- Purpose: holds an SC plug in a fibre coupler. Datum: the insert's back, on the coupler's middle plane, and the port axis.
- Plug: caught by two opposed hooks 3.9 mm wide, 5.4 mm apart, shoulders 7.0 mm from the datum. Entering, it spreads each hook 0.7 mm; to release, its shell lifts the fingertips until each hook is spread 0.8 mm.
- Housing: seat 7.55 x 11.05 mm, 1.15 mm deep, with ledges over its ends 1.2 mm from the datum. Beyond it the room is 5.7 x 9.6 mm up to 3 mm out, then 5.7 x 10.9 mm.
- Ferrule tube: 4.7 mm across at its root, passing through the middle; its 5.5 x 0.6 mm rim must lie flush with or below the back.
- A second insert presses against the back.
- Load: 100 N pull on the plug, shared by both hooks; 500 matings.
- -25 to +70 °C, UL 94 V-0.
- 144,000 a year.

The hooks must bend often yet hold 50 N each, so I mould the insert in PPSU, which is tough, V-0 by nature and stiff when warm. A 1.2 mm base fills the seat, stands 0.05 mm proud to meet the second insert, and carries two fingers.

The fingers are 1.05 mm thick at the root, where the plug bends them, and 1.15 at the hook. With a 5.8 mm lever, the 0.8 mm of spread at release gives 3 x 1.05 x 0.8/(2 x 5.8²) = 3.7 percent strain, under the 7 or so at yield. A 0.5 mm root fillet eases the corner.

A pull bends the fingers outward and tilts the shoulders. They are undercut 12 degrees, so the tilt does not turn them into ramps. The weak spot is the throat under each hook: 50 N acts 1.3 mm off the finger's middle, which gives 50 x 1.3/(3.9 x 1.15²/6) = 76 MPa of bending, plus 11 of tension. That is above PPSU's yield of about 70, so the finger may stay bent. Grip at 100 N still needs a test, on hooks cut from solid PPSU before the mould is made.

Lead-ins at 30 degrees open the hooks. The tips widen to 5 mm as lugs for the plug's shell, and their backs are relieved to clear the housing. A stepped hole takes the tube. The mould parts through the fingers, so the undercuts draw freely.

The model, in FreeCAD:

```python
"""Latch insert."""

from math import radians, tan

import FreeCAD as App
import Part
from FreeCAD import Vector

BASE, BASE_T, EDGE = (7.4, 10.9), 1.2, 0.15
FINGER_W, FINGER_T, FINGER_GAP, FINGER_L, TIP_T = 3.9, 1.15, 6.9, 8.8, 0.6
ROOT_T, ROOT_R, BACK_R = 1.05, 0.5, 0.3  # slimmest where the plug bends it, thickest where a pull on the cord does
HOOK_AT, HOOK_GAP, HOOK_LAND, LEAD_IN = 7, 5.4, 0.4, 30  # the hooks' edges are the mechanical reference plane of IEC 61754-4
LUG_W, LUG_RISE = 5, 0.9
RAKE, RAKE_R = 12, 0.1  # the shoulder is undercut, so that a pull on the cord can't cam the hook open
TUBE_D = 4.6
RIM_D = 5.5
RIM_T = 0.6
TUBE_PLAY = 0.1


def tube_seat():
    """The stepped hole in the latch insert's base."""
    bore = Part.makeCylinder(TUBE_D / 2 + TUBE_PLAY, BASE_T)
    rim = Part.makeCylinder(RIM_D / 2 + TUBE_PLAY, RIM_T + TUBE_PLAY / 2)
    return bore.fuse(rim)


def prism(points, width):
    """A (y, z) outline extruded along x, centred on x = 0."""
    outline = [Vector(-width / 2, y, z) for y, z in points]
    return Part.Face(Part.makePolygon(outline + outline[:1])).extrude(Vector(width, 0, 0))


inner, outer, tip, foot = FINGER_GAP / 2, FINGER_GAP / 2 + FINGER_T, HOOK_GAP / 2, BASE[1] / 2 - EDGE
roots = [(inner + ROOT_T, BASE_T), (inner, BASE_T)]
throat = (inner, HOOK_AT + (inner - tip) * tan(radians(RAKE)))
ramp_end = HOOK_AT + HOOK_LAND + (inner - tip) / tan(radians(LEAD_IN))
back = [(outer, HOOK_AT), (inner + TIP_T, FINGER_L), (inner, FINGER_L)]  # relieved, so that the tip clears the housing when spread

base = Part.makeBox(*BASE, BASE_T, Vector(-BASE[0] / 2, -BASE[1] / 2, 0))
top = max(base.Faces, key=lambda face: face.CenterOfMass.z)
base = base.makeChamfer(EDGE, top.Edges)

finger = prism([(tip, BASE_T), (tip, 0), (foot, 0), (foot, BASE_T), roots[0], *back,
                (inner, ramp_end), (tip, HOOK_AT + HOOK_LAND), (tip, HOOK_AT), throat, roots[1]], FINGER_W)
for corner, radius in ((roots[0], BACK_R), (roots[1], ROOT_R), (throat, RAKE_R)):
    point = Vector(0, *corner)
    edge = min(finger.Edges, key=lambda e: e.CenterOfMass.distanceToPoint(point))
    finger = finger.makeFillet(radius, [edge])

# lugs by which the plug's shell lifts the hooks
lug = prism([(inner, HOOK_AT + LUG_RISE), *back], LUG_W)

latch = finger.fuse(lug).removeSplitter()
latches = latch.fuse(latch.mirror(Vector(0, 0, 0), Vector(0, 1, 0)))

result = base.fuse(latches).cut(tube_seat()).removeSplitter()
Part.show(result)
```
